A drone's motor controller sits in rotor wash full of spray, and this seal keeps its case dry.

- The case's rim is 138 × 118 mm outside with 8 mm corners; its wall is 3 mm.
- The lid has a stop rim 1 mm wide round its edge. Inside that rim, lid and case stand 0.8 mm apart when screwed down.
- Four M4 screws pass through the sealed area at ±57.5 and ±52 mm from the middle. Water must not get in along them.
- At each screw the case has a boss inside its wall, level with the rim. The boss's edge stands 4 to 4.3 mm from the screw's axis on its three open sides.
- The lid is plastic, held only at those four screws, so the seal may not push hard.
- Service: outdoors, 0 to 40 °C, opened now and then by dealers.
- Quantity: 80,000 a year.

A lid held only at its corners would bow under solid rubber, so I choose closed-cell EPDM foam. A 1.3 mm sheet in the 0.8 mm gap is squeezed by 38%, and along the band the lid's stop rim sets that, not the fitter's wrist. At the screws the rim is 6 mm away, and a screw driven hard bends the lid and crushes the foam further, so the screws need a set torque.

The band is 2.6 mm wide and starts 0.1 mm inside the stop rim, so it drops in without being pinched. The case's wall presses 1.9 mm of that width; the rest overhangs inside. At each corner it widens into a lobe round a 4.5 mm screw hole. The case's boss presses at least 1.75 mm of foam between the hole and the inside of the case, so water that follows a screw stops there.

The shape is flat and has one thickness, so a steel-rule die cuts it from sheet in one stroke.

CAD program (CadQuery, mm):

```python
"""Controller gasket."""

import cadquery as cq

GASKET_T = 1.3
GASKET_RIM = 1
CLEAR = {3: 3.4, 4: 4.5, 5: 5.5, 6: 6.6, 8: 9.0, 10: 11.0}


def corners(a, b):
    return [(a, b), (-a, b), (-a, -b), (a, -b)]


ESC_L = 138
ESC_W = 118
ESC_SCREWS = (57.5, 52)


def gasket(l, w, r, band, screws, hole, lobe, thickness):
    """A band inside a lid's rim that also closes round each screw."""
    edge = GASKET_RIM + 0.1
    inner = edge + band
    x, y = screws

    outer = (
        cq.Workplane("XY")
        .rect(l - 2 * edge, w - 2 * edge)
        .extrude(thickness)
        .edges("|Z")
        .fillet(r - edge)
    )
    # The lobes reach past the window's corners, so only their inner corners show
    lobes = (
        cq.Workplane("XY")
        .pushPoints(corners(x + lobe, y + lobe))
        .rect(4 * lobe, 4 * lobe)
        .extrude(thickness)
        .edges("|Z")
        .fillet(lobe / 2)
    )
    window = (
        cq.Workplane("XY")
        .rect(l - 2 * inner, w - 2 * inner)
        .extrude(thickness)
        .cut(lobes)
    )
    holes = (
        cq.Workplane("XY")
        .pushPoints(corners(x, y))
        .circle(hole / 2)
        .extrude(thickness)
    )
    return outer.cut(window).cut(holes)


result = gasket(ESC_L, ESC_W, 8, 2.6, ESC_SCREWS, CLEAR[4], 4.3, GASKET_T)
```
